- Two of these, stacked, make one finger of a parallel gripper. The opposite finger uses the same plates turned over.
- Datum: the crank's pin; x toward the tip, -y toward the other finger.
- Crank pin at (0, 0) and link pin at (19, -9.5), both M3 screws that turn in the finger.
- The fingers meet at y = -16. Parts are gripped at x = 39 to 49.
- Jaws open to about 54 mm and must also hold card, although the pins have some play.
- Stack height between the washers: 6 mm.
- Load on one finger: up to 74 N sideways at the tip, with the jaws wide open, the servo stalled and the other finger free.
- Schoolchildren handle it. 4,000 a year.

A 6 mm finger made of two 3 mm plates gives a broad gripping face from simple laser-cut sheet. The material is 5052.

The two pins sit in an 8.5 mm wide root, with holes reamed to 3.05 mm in one jig. From there a neck about 5.5 mm wide leads to the tip. Just past the root the load makes 74 N x 25 mm = 1,850 N mm, and the two plates together see 1,850 / (6 x 5.5² / 6) = 61 MPa.

Only the last 9.5 mm comes down to the meeting line, so the force goes where parts are held. That face toes in by 0.5°: the tip touches first, and the face comes parallel as the squeeze takes up the pins' play.

A 3.2 mm hole near the tip takes a screw that holds the plates together. The corners there are rounded to 1.5 mm, and the plates are tumbled and clear anodised.

The model, in OpenSCAD:

```openscad
// Finger plate. From the crank pin; the gripping face looks toward -y. Two plates make a finger.

$fn = 96;

M3_CLOSE = 3.2;
PIVOT_HOLE = 3.05;  // reamed, to run on an M3 screw
MODULE = 2;
TEETH = 15;
GEAR_Y = MODULE * TEETH / 2;
LINK_X = 19;
LINK_Y = 5.5;
FINGER_T = 3;
FINGER_W = 8.5;
KNUCKLE = [LINK_X, LINK_Y - GEAR_Y];  // link pin on the finger: the linkage is a parallelogram
PAD_IN = 6.5;  // knuckle to the gripping face
TIP_SCREW = [43.5, -12];
FINGER_L = 48.5;
PAD_L = 9.5;
TOE_IN = 0.5;  // the pad comes parallel as the grip takes up the pivots' play
FINGER_NECK = [[20, -7], [45, -8], [FINGER_L, -12]];
FINGER_THROAT = [[35, -13], [20, -12.5]];

pad = KNUCKLE[1] - PAD_IN;
heel = [FINGER_L - PAD_L, pad + PAD_L * tan(TOE_IN)];
eps = 0.01;

// rounds outer and inner corners alike
module fillet(r) {
    offset(r = r) offset(delta = -r)
        offset(r = -r) offset(delta = r)
            children();
}

module outline() {
    // the corners at the knuckle end lie inside the slot
    fillet(FINGER_T / 2)
        polygon(concat(FINGER_NECK, [[FINGER_L, pad], heel], FINGER_THROAT));
    hull() {
        circle(d = FINGER_W);
        translate(KNUCKLE) circle(d = FINGER_W);
    }
}

module hole(d) {
    translate([0, 0, -eps]) cylinder(d = d, h = FINGER_T + 2 * eps);
}

module finger() {
    difference() {
        linear_extrude(FINGER_T) outline();
        for (p = [[0, 0], KNUCKLE])
            translate(p) hole(PIVOT_HOLE);
        translate(TIP_SCREW) hole(M3_CLOSE);
    }
}

finger();
```
